This ceiling closes the robots' food space against the cable deck above; 40 are needed a year. From the cell's middle (x along the belt, y across) it fills x ±1,098 and y −905 to 650, under a welded frame. Posts of 80 × 60 mm stand inside its near edge at x ±960, and a 2 mm strip, 20 wide, passes the corner at (1,098, 650). Each robot's axis is at x ±470, y 130. On it sits a grommet for a 70 mm hole. Round it, 160 out at 90°, 210° and 330°, pillars of 60 mm come down from beams 80 wide; 473 out at 86.5°, 206.5° and 326.5° are grommets for 35 mm holes. One more of these sits at (−1,020, −780). It carries little more than itself, is wiped clean, and must let no drip through.

The part is a barrier and bears hardly any load, so one flat sheet of 2 mm 304 does it. A single sheet has no seam over the food. At 2,196 × 1,555 mm it is too wide for the common 1,500 mm sheet, so it is cut from one 2,000 mm wide, on a laser that takes it. All openings are laser-cut in one go, which keeps the grommets in line with the cables.

The pillars are 60 mm and their holes 70. The 5 mm all round lets the sheet pass over all six pillars at once, although they are welded in place by then. The beams are 80 mm wide, so they still reach past each hole by 5 mm a side. Their corners are rounded by 8 mm, though, which leaves a gap of up to 0.6 mm at the hole's edge on either side; the weld fills it, and so the sheet is tight to them there.

The cut-outs for the two posts are 81 × 61 mm with 10 mm corners, each centred on its post at y −875. That is 0.5 mm of play, and up to 0.7 mm at the corners, which the weld fills. The posts' outer faces lie flush with the sheet's edge, so the cut-outs open there, but the sheet still follows the tube's outer corners, which turn away with a radius of 10 mm. Notches that run out straight would leave four openings beside the posts, up to 10.5 mm wide, where a drip gets through. A small notch in one corner clears the strip. The outer edges stay straight for a continuous weld.

The model, in CadQuery:

```python
"""Ceiling. In the cell's x and y; it is welded tight all round, and to the beams round each pillar."""

import math
import cadquery as cq

CELL_L = 2200
SKIN_T = 2
HOOD_TUBE, HOOD_WALL, HOOD_Y, HOOD_POST_X, HOOD_POST_W = 60, 5, 875, 960, 80
SEAM_STRIP = 20
CABINET_Y = 650
HOOD_FACE = HOOD_Y + HOOD_TUBE / 2
GROMMET_HOLE = 35
CORNER_ENTRY, MOTOR_GROMMET, RISER_R, RISER_OUT = (-1020, -780), (70, 57.5), 150, 449
ROBOT_X = 470
ROBOT_Y = 130
ROBOTS = {"R1": -ROBOT_X, "R2": ROBOT_X}
ARM_AZIMUTHS = (15, 135, 255)
PILLAR_R = 160
PILLAR_AZIMUTHS = (90, 210, 330)
PILLAR_D = 60


def polar(radius, angle, z=0):
    return cq.Vector(radius * math.cos(math.radians(angle)), radius * math.sin(math.radians(angle)), z)


def riser(x, azimuth):
    """Where a shoulder drive's cables rise through the ceiling."""
    return cq.Vector(x, ROBOT_Y, 0) + polar(RISER_R, azimuth) + polar(RISER_OUT, azimuth + 90)


def ceiling_entries():
    """Each one's place in the cell's x and y."""
    risers = [riser(x, a) for x in ROBOTS.values() for a in ARM_AZIMUTHS]
    return [*risers, cq.Vector(*CORNER_ENTRY, 0)]


half = CELL_L / 2 - SKIN_T
posts = (
    cq.Workplane("XY")
    .pushPoints([(s * HOOD_POST_X, -HOOD_Y) for s in (-1, 1)])
    .rect(HOOD_POST_W + 1, HOOD_TUBE + 1)
    .extrude(SKIN_T)
    .edges("|Z")
    .fillet(2 * HOOD_WALL)  # follows the post's outer corners too
)
seam = (
    cq.Workplane("XY")
    .center(half, CABINET_Y)
    .rect(2 * SKIN_T, SEAM_STRIP + 1)
    .extrude(SKIN_T)
)
robots = [cq.Vector(x, ROBOT_Y, 0) for x in ROBOTS.values()]

pan = (
    cq.Workplane("XY")
    .center(0, (CABINET_Y - HOOD_FACE) / 2)
    .rect(2 * half, CABINET_Y + HOOD_FACE)
    .extrude(SKIN_T)
    .cut(posts)
    .cut(seam)
)
pan = (
    pan.faces(">Z")
    .workplane(origin=(0, 0, 0))
    .pushPoints(ceiling_entries())
    .hole(GROMMET_HOLE)
    .pushPoints(robots)
    .hole(MOTOR_GROMMET[0])
    .pushPoints([robot + polar(PILLAR_R, a) for robot in robots for a in PILLAR_AZIMUTHS])
    .hole(PILLAR_D + 10)
)

result = pan
```
